The fixed foot of a large robot arm; heights are from its underside, on the arm's turning axis. Below is a machined plate with eight M24 threads on a 780 mm circle, 11° each side of the diagonals, and two 20 mm pins on a 790 mm circle along one diagonal. Behind the plate, from 458 mm behind the axis, lies a painted steel deck, its top level with the plate's. Above, at 270 mm, it takes a reducer's flange of 490 mm with sixteen M16 on a 452 mm circle; the reducer's body, 410 mm across, hangs 50 mm below that face. Cables enter through a panel of 336 x 245 mm standing 470 mm behind the axis, loop inside, and rise on the axis. A 14 mm grease drain leaves the reducer sideways at 229 mm. An M6 on top of the box holds an earth lug, and a reamed 6 mm hole at 252 mm, 30° forward of the drain, takes the gauge that sets the axis's zero. It passes on 49 kNm of tilting moment and, in an emergency stop, 35 kNm of twist. Twenty a year.

Tilting pulls hardest on one M24: 4 x 49 kNm / (8 x 0.78 m) = 31 kN, which is modest for that size. So the shape is free to follow the cables. It is a hollow bell that narrows from a broad foot to the reducer, with a box at the back for the panel. As a weldment that would be many rolled and fitted plates; as a casting in ductile iron it needs one pattern and one core, which suits twenty a year.

The foot is 40 mm thick, a 754 mm square with its corners rounded to 864 mm, just outside the bolts. The bell's wall is about 18 mm. At the top it thickens inward to a collar 38 mm deep, which holds the M16 threads and is bored to centre the reducer's body. The underside is open, so only a ring of it is faced. The box reaches 12 mm over the deck. If that face ran on to the box's end, it would lie on the deck with no gap, and a deck that stands at all proud would hold the base off its plate. So the box's underside is milled 5 mm higher from 440 mm off the axis to its end; the floor there is still 51 mm thick. Machined faces are cast with 3 mm of stock.

CAD program (FreeCAD, mm):

```python
"""Base."""

import math
import FreeCAD as App
import Part
from FreeCAD import Vector

STOCK = 3  # on the machined faces of castings
BASE_SQUARE, BASE_ROUND, BASE_FLANGE, BASE_TOP = 754, 864, 40, 270
BASE_BELL = [(0, 30), (352, 30), (338, 46), (326, 95, 60), (268, 190, 120), (254, 240, 60), (252, BASE_TOP + STOCK), (0, BASE_TOP + STOCK)]
BASE_ROOM = [(0, -40), (318, -40), (318, 30), (308, 88, 45), (252, 182, 120), (239, 232, 6), (202, 232), (202, 320), (0, 320)]
BOX_END, BOX_W, BOX_TOP, BOX_WALL, BOX_PLATE_T = 470, 340, 285, 16, 4.76
ANCHOR_CIRCLE, ANCHOR_SPREAD = 780, 11
A1_DRAIN_ANGLE, A1_DRAIN_Z, DRAIN_TUBE = 90, 229, (14, 7, 57, 12)  # between the reducer's lower bearing and its seal; the tube's outside, bore, length and hexagon
PLAY = 0.16
GAUGE_HOLE = (6, 10)
A1_FLANGE_D, A1_BODY_D = 490, 410
A1_CASE_RING = (16, 16, 452)  # size, count, circle
PITCH = {6: 1}
CLEARANCE = {24: 26}
SIDES = (-1, 1)


def pos(x, y, z):
    return App.Placement(Vector(x, y, z), App.Rotation())


def rot(axis, angle):
    return App.Placement(Vector(0, 0, 0), App.Rotation(axis, angle))


X, Y, Z = Vector(1, 0, 0), Vector(0, 1, 0), Vector(0, 0, 1)
HERE, OVER = pos(0, 0, 0), rot(X, 180)
UPRIGHT = rot(X, 90)
BACK = rot(Y, 90)
END = BACK * rot(Z, 90)  # x across, y up, z outward


def circle(count, diameter, z=0.0, start=0.0):
    return [rot(Z, start + 360 * k / count) * pos(diameter / 2, 0, z) for k in range(count)]


def corners(length, width, z=0.0):
    return [pos(sx * length / 2, sy * width / 2, z) for sx in SIDES for sy in SIDES]


def outline(points):
    """A face through corners (x, y), or (x, y, radius) where one is rounded."""
    bends = []
    for k, (x, y, *radius) in enumerate(points):
        before, after = points[k - 1], points[(k + 1) % len(points)]
        corner = Vector(x, y, 0)
        if not radius:
            bends.append((corner, None, corner))
            continue
        r = radius[0]
        a = (Vector(before[0], before[1], 0) - corner).normalize()
        b = (Vector(after[0], after[1], 0) - corner).normalize()
        half = a.getAngle(b) / 2
        reach = r / math.tan(half)
        middle = corner + (a + b).normalize() * (r / math.sin(half) - r)
        bends.append((corner + a * reach, middle, corner + b * reach))
    edges = []
    for k, (start, middle, end) in enumerate(bends):
        edges.append(Part.LineSegment(bends[k - 1][2], start).toShape())
        if middle is not None:
            edges.append(Part.Arc(start, middle, end).toShape())
    return Part.Face(Part.Wire(edges))


def rounded_rectangle(length, width, radius):
    x, y = length / 2, width / 2
    return [(-x, -y, radius), (x, -y, radius), (x, y, radius), (-x, y, radius)]


def prism(points, length, at):
    """An outline in the xy plane of `at`, extruded along its z."""
    return outline(points).extrude(Vector(0, 0, length)).transformed(at.toMatrix())


def round_body(profile, at=HERE):
    """A profile of (radius, height) corners, revolved about z of `at`."""
    face = outline(profile).transformed(UPRIGHT.toMatrix())
    return face.revolve(Vector(0, 0, 0), Z, 360).transformed(at.toMatrix())


def ring(bore, outside, z0, z1, at=HERE):
    return round_body([(bore / 2, z0), (outside / 2, z0), (outside / 2, z1), (bore / 2, z1)], at)


def seat(at, inner, outer, high=STOCK):
    """A milled flat ring with its floor at `at`; what stands on it, up to `high`, is cut away."""
    return ring(inner, outer, 0, high + 0.5, at)


def through(at, d, depth):
    """A drilled hole from `at` toward its -z."""
    return ring(0, d, -depth - 0.5, 0.5, at)


def tapped(at, size, deep):
    """Threads are drawn at their major diameter; blind holes end in the drill's point."""
    pitch = PITCH[size]
    thread, depth = math.ceil(deep + 1.5 * pitch), math.ceil(deep + 4 * pitch)
    r, core = size / 2, size / 2 - pitch / 2
    return round_body([(0, 0.5), (r, 0.5), (r, -thread), (core, -thread), (core, -depth), (0, -depth - 0.6 * core)], at)


def gauge_hole(at):
    r, depth = GAUGE_HOLE[0] / 2, GAUGE_HOLE[1]
    return round_body([(0, 0.5), (r, 0.5), (r, -depth), (0, -depth - 0.6 * r)], at)


ANCHOR_HEADS = [at for s in SIDES for at in circle(4, ANCHOR_CIRCLE, BASE_FLANGE - 2, 45 + s * ANCHOR_SPREAD)]
BASE_PINS = circle(2, ANCHOR_CIRCLE + 10, BASE_FLANGE, 45)
BASE_PIN_D = 20
BOX_PLATE = pos(BOX_END, 0, (BOX_TOP + BASE_FLANGE) / 2) * END
BOX_SCREWS = [BOX_PLATE * at for at in corners(BOX_W - 40, BOX_TOP - BASE_FLANGE - BOX_WALL)]
BASE_EARTH = pos(BOX_END - 40, 0, BOX_TOP) * rot(Z, 90)
A1_DRAIN = rot(Z, A1_DRAIN_ANGLE) * pos(A1_BODY_D / 2, 0, A1_DRAIN_Z) * BACK  # the port in the reducer's case; a tube leads from it out through the base's wall


def base_body():
    height = BASE_FLANGE + STOCK
    draft = height * math.tan(math.radians(2))
    low, top = BASE_SQUARE / 2, BASE_SQUARE / 2 - draft
    square = Part.makeWedge(-low, -STOCK, -low, -top, -top, low, BASE_FLANGE, low, top, top)
    square = square.transformed(UPRIGHT.toMatrix())
    cone = Part.makeCone(BASE_ROUND / 2, BASE_ROUND / 2 - draft, height, Vector(0, 0, -STOCK))
    flange = square.common(cone).Solids[0]
    flange = flange.makeFillet(6, [e for e in flange.Edges if e.CenterOfMass.z > BASE_FLANGE - 0.01])
    bell = round_body(BASE_BELL)
    box = prism(
        [(-BOX_W / 2 - 4, -STOCK), (BOX_W / 2 + 4, -STOCK), (BOX_W / 2 - 1, BOX_TOP, 10), (1 - BOX_W / 2, BOX_TOP, 10)],
        180 - BOX_END,
        pos(BOX_END, 0, 0) * END,
    )
    part = flange.fuse(bell).removeSplitter().fuse(box).removeSplitter()
    return part.cut(ring(0, A1_FLANGE_D + 24, BASE_TOP + STOCK, BOX_TOP + 1)).removeSplitter()


def base_room():
    part = round_body(BASE_ROOM)
    box = prism(
        rounded_rectangle(BOX_W - 2 * BOX_WALL - 4, BOX_TOP - BASE_FLANGE - 2 * BOX_WALL, 14),
        275 - BOX_END - 50,
        pos(BOX_END + 50, 0, (BOX_TOP + BASE_FLANGE) / 2) * END,
    )
    # cable way
    half = [(BOX_W / 2 - BOX_WALL - 2, BASE_FLANGE + BOX_WALL, 14), (BOX_W / 2 - BOX_WALL - 2, 115, 20), (120, 202, 20)]
    cable_way = prism([*half, *[(-y, z, r) for y, z, r in half[::-1]]], -130, pos(300, 0, 0) * END)
    # way of the drain tube
    drain_way = prism(rounded_rectangle(DRAIN_TUBE[0] + 8, DRAIN_TUBE[0] + 12, 5), 40, A1_DRAIN * pos(0, 0, -6))
    for way in (box, cable_way, drain_way):
        part = part.fuse(way).removeSplitter()
    return part


BASE_SEATS = [
    seat(OVER, 620, 1020),
    seat(pos(0, 0, 5) * OVER, 880, 1020, 5),  # keeps the box's end off the deck
    seat(pos(0, 0, BASE_TOP), A1_BODY_D - 8, A1_FLANGE_D + 24),
    seat(pos(0, 0, 231), A1_BODY_D - 8, A1_BODY_D + PLAY, BASE_TOP - 231),
    *[seat(at, 0, 46, 2) for at in ANCHOR_HEADS],
]
size, count, diameter = A1_CASE_RING
BASE_HOLES = [
    *[through(at, CLEARANCE[24], BASE_FLANGE - 2) for at in ANCHOR_HEADS],
    *[through(at, BASE_PIN_D, BASE_FLANGE) for at in BASE_PINS],
    *[through(at, size, BASE_TOP - 232) for at in circle(count, diameter, BASE_TOP, 180 / count)],
    *[tapped(at, 6, 14 - BOX_PLATE_T) for at in BOX_SCREWS],
    tapped(BASE_EARTH, 6, 10 - 2),
    gauge_hole(rot(Z, 120) * pos(254, 0, 252) * BACK),
    through(A1_DRAIN * pos(0, 0, DRAIN_TUBE[2]), DRAIN_TUBE[0] + 1.5, 26),
]

part = base_body().cut(base_room()).removeSplitter()
for tool in BASE_SEATS:
    part = part.cut(tool).removeSplitter()
for tool in BASE_HOLES:
    part = part.cut(tool)

result = part.removeSplitter()
Part.show(result)
```
